- Ties the two side walls of a small robot arm's turret together, at front and rear.
- Datum: the piece's middle, midway between the walls; y to the left, z up.
- Walls: 3 mm thick, inner faces at y = ±23.8. Each can be slotted for tabs, and has a 3.2 mm hole at z = 0 for an M3 x 10 screw from outside.
- An upright inner support, 3 mm thick, with its middle at y = 3.6, ends in a tab 9 mm high, centred on z = 0, which must be held here.
- Load: the shoulder and elbow servos on the walls, 0.18 N m each at stall.
- Pupils assemble it without glue, and must be able to take it apart.
- Quantity: 4,000 a year, two for each arm.

A screw from outside meets this piece on its edge, and a thread cut into the edge of a thin sheet would split it. So the thread is in a steel nut, trapped in the sheet.

The piece is laser-cut from 3 mm acrylic, 53.6 mm long over its tabs and 17 mm high. Each end has two tabs, 5.3 mm high and 3 mm long, flush with the wall's outer face, with 0.5 mm lead-ins. The screw enters between them.

Its way is 3.2 mm wide and 8.5 mm deep; an M3 x 10 screw uses 7 mm of that after the wall. The nut's pocket, 2.6 x 5.7 mm, starts 3 mm from the shoulder and leaves 5.65 mm of sheet above and below. A 3.2 x 9.2 mm slot takes the support's tab.

The part in CadQuery (millimetres):

```python
"""Cross member, drawn flat on its rear face: x here is the brief's y, to the left, and y is its z, up."""

import cadquery as cq

T = 3  # acrylic sheet
PLAY = 0.2  # tab in its slot
TAB_LEAD = 0.5  # lead-in on the corners of a tab
GAP = 0.1  # end play on each face of a moving piece
LAYER = T + GAP
CLEAR = 3.2  # an M3 screw passes, or is the pin
ENGRAVED = 0.3  # depth of the seats that the laser engraves
NUT_AF, NUT_H = 5.5, 2.4  # ISO 4032 M3
NUT_IN, NUT_SLOT = 3, 8.5  # nut's seat and slot's end, from the shoulder
EAR_T = 2.5
SPLINE_TOP = 14
HUB_H = 4
HUB_SOCKET = 2
HUB_FOOT = SPLINE_TOP - HUB_SOCKET
HORN_TOP = HUB_FOOT + HUB_H
HORN_T = 1.5
LEVER_Z = HORN_TOP - HORN_T + ENGRAVED - T  # a lever lies between the servo and the single horn's arm, which is let into it
WALL_Y = 26.8  # outer face of each wall
WALL_IN = WALL_Y - T
MEMBER_H = 17
MEMBER_TAB = 5.3
SUPPORT_TAB = 9
CRANK_Y = WALL_Y + EAR_T - LEVER_Z
DRIVE_ROD_Y = CRANK_Y - LAYER
LEFT_FORE_Y = DRIVE_ROD_Y - LAYER
LEFT_UPPER_Y = LEFT_FORE_Y - LAYER
SUPPORT_Y = LEFT_UPPER_Y - LAYER


def lead_in(body):
    """Chamfers the tabs that stand furthest out along x."""
    return body.edges("|Z").edges("<X or >X").chamfer(TAB_LEAD)


def nut_slots(body):
    """A way for a screw that runs in from each shoulder, crossed by the pocket for its nut."""
    way_x = WALL_IN - NUT_SLOT / 2
    nut_x = WALL_IN - NUT_IN - (NUT_H + PLAY) / 2
    return (
        body.pushPoints([(-way_x, 0), (way_x, 0)])
        .rect(NUT_SLOT, CLEAR)
        .cutBlind(T)
        .pushPoints([(-nut_x, 0), (nut_x, 0)])
        .rect(NUT_H + PLAY, NUT_AF + PLAY)
        .cutBlind(T)
    )


member = (
    cq.Workplane("XY")
    .rect(2 * WALL_Y, MEMBER_H)
    .extrude(T)
    .pushPoints([(-WALL_Y, 0), (WALL_Y, 0)])
    .rect(2 * T, MEMBER_H - 2 * MEMBER_TAB)
    .cutBlind(T)
)
member = lead_in(member)
member = nut_slots(member)
member = (
    member.pushPoints([(SUPPORT_Y - T / 2, 0)])
    .rect(T + PLAY, SUPPORT_TAB + PLAY)
    .cutBlind(T)
)

result = member
```
